- Front plate of a propeller guard on a model cart. It carries motor and guard and passes their loads to the frame.
- Datum: the propeller's axis; up and sideways as on the cart.
- Frame: four standoffs, 6.5 mm across, with M3 screws at 25.5 mm up, ±22.5 mm sideways, and 32.5 mm down, ±13 mm sideways.
- Guard: five limbs of 3 mm sheet, evenly spaced from the top. Each has a tenon 5 mm long with 1.25 mm fillets at its root, centred 18.5 mm from the axis.
- Five M3 bolts, midway between the limbs at 21 mm radius, clamp limbs and motor plate to it.
- Three motor leads, each 2.4 mm thick, pass its lower edge and must be held away from the propeller.
- Thrust: up to 10 N forward.
- 150 a year.

Every interface lies in one plane, so a flat disc will do: phenolic laminate 2 mm thick, routed in one setting. At 84 mm across it leaves 5 mm of material outside the farthest standoff hole.

The standoffs share the thrust, about 2.5 N each, up to 17 mm from the nearest bolt. Taken on a strip 10 mm wide, that is 43 N mm on 6.7 mm³, or 6 MPa.

Five radial slots take the tenons. They are 3.3 mm wide, for 0.3 mm of play on the 3 mm limbs, and their round ends run past the tenons so that the fillets do not jam.

Two holes near the lower edge, 10 mm apart, take a cable tie round the motor's leads. The centre has a 22 mm opening.

CAD program (CadQuery, mm):

```python
"""Guard plate. The origin is on the propeller's axis, in the front face; X points up, Y to the left and Z to the rear."""

import cadquery as cq

M3_CLEAR = 3.4
CUT_PLAY = 0.3
TOP_Z = 171
TOP_T = 9
AXIS_Z = 141
PLATE_T = 2
GUARD_PLATE_D = 84
BOLT_R = 21
GUARD_BORE = 22
TIE_R = 37.5
TIE_SPAN = 10
STANDOFFS = [(side * y, z) for y, z in ((22.5, TOP_Z - TOP_T / 2), (13, 108.5)) for side in (-1, 1)]
LIMBS = 5
LIMB_T = 3
TENON_R, TENON_L, TENON_FILLET = 18.5, 5, 1.25  # deep between the plates, where a limb is bent least
SIDES = (-1, 1)  # right, left
diameter = GUARD_PLATE_D
centre_hole = GUARD_BORE
holes = [(z - AXIS_Z, y) for y, z in STANDOFFS] + [(-TIE_R, side * TIE_SPAN / 2) for side in SIDES]

slot_width = LIMB_T + CUT_PLAY

result = (
    cq.Workplane("XY")
    .circle(diameter / 2)
    .circle(centre_hole / 2)
    # the round ends clear the tenons' fillets
    .polarArray(TENON_R, 0, 360, LIMBS)
    .slot2D(TENON_L + TENON_FILLET + slot_width, slot_width)
    .polarArray(BOLT_R, 180 / LIMBS, 360, LIMBS)
    .circle(M3_CLEAR / 2)
    .pushPoints(holes)
    .circle(M3_CLEAR / 2)
    .extrude(PLATE_T)
)
```
